In a friction hinge, disc springs squeeze a plastic friction ring against a turning steel leg. Something must stand between springs and ring, for two reasons: the last spring touches only with its narrow inner edge, and the springs must not be dragged round.

What it meets:

- a fixed sleeve, 11.9 mm in diameter with two flats 10 mm apart, along which it must slide as the ring wears;
- the disc spring's edge, a band from 12.2 to 13.2 mm diameter, pressing with 450 N;
- the friction ring, 12.3 mm bore and 22 mm outside, which passes on up to 0.7 N m.

Along the sleeve, 2 mm is left between spring and ring. The hinge is dry, without grease, above food. Need: 2,000 a year, two to a robot.

The sleeve's flats offer the key, so the washer's bore copies them: 12.2 mm round, cut by two flats 10.25 mm apart. That leaves 0.25 mm across the flats, enough to slide as the ring wears and too little to turn far. The 0.7 N m acts on the flats as a couple about 6.5 mm wide, roughly 110 N at each, which 2 mm of steel bears easily.

The outside is 22 mm, to back the whole friction ring. On the bare plastic the spring's edge would press with 450 N / 20 mm² = 22.5 MPa and dig in. Through the washer the load spreads over the ring, at about 1.7 MPa.

I cut it from 2 mm stainless 304 by laser. The flats come with the same cut as the outline, and the sliding face needs no coating that could wear off above food.

The part in CadQuery (millimetres):

```python
"""Thrust washer."""

import cadquery as cq

YOKE_LEG = 22
SLEEVE_D = 12
SLEEVE_FLATS = 10
THRUST_T = 2

bore = (
    cq.Workplane("XY")
    .circle(SLEEVE_D / 2 + 0.1)
    .extrude(THRUST_T)
    .intersect(cq.Workplane("XY").box(YOKE_LEG, SLEEVE_FLATS + 0.25, 2 * THRUST_T))
)

washer = cq.Workplane("XY").circle(YOKE_LEG / 2).extrude(THRUST_T).cut(bore)

result = washer
```
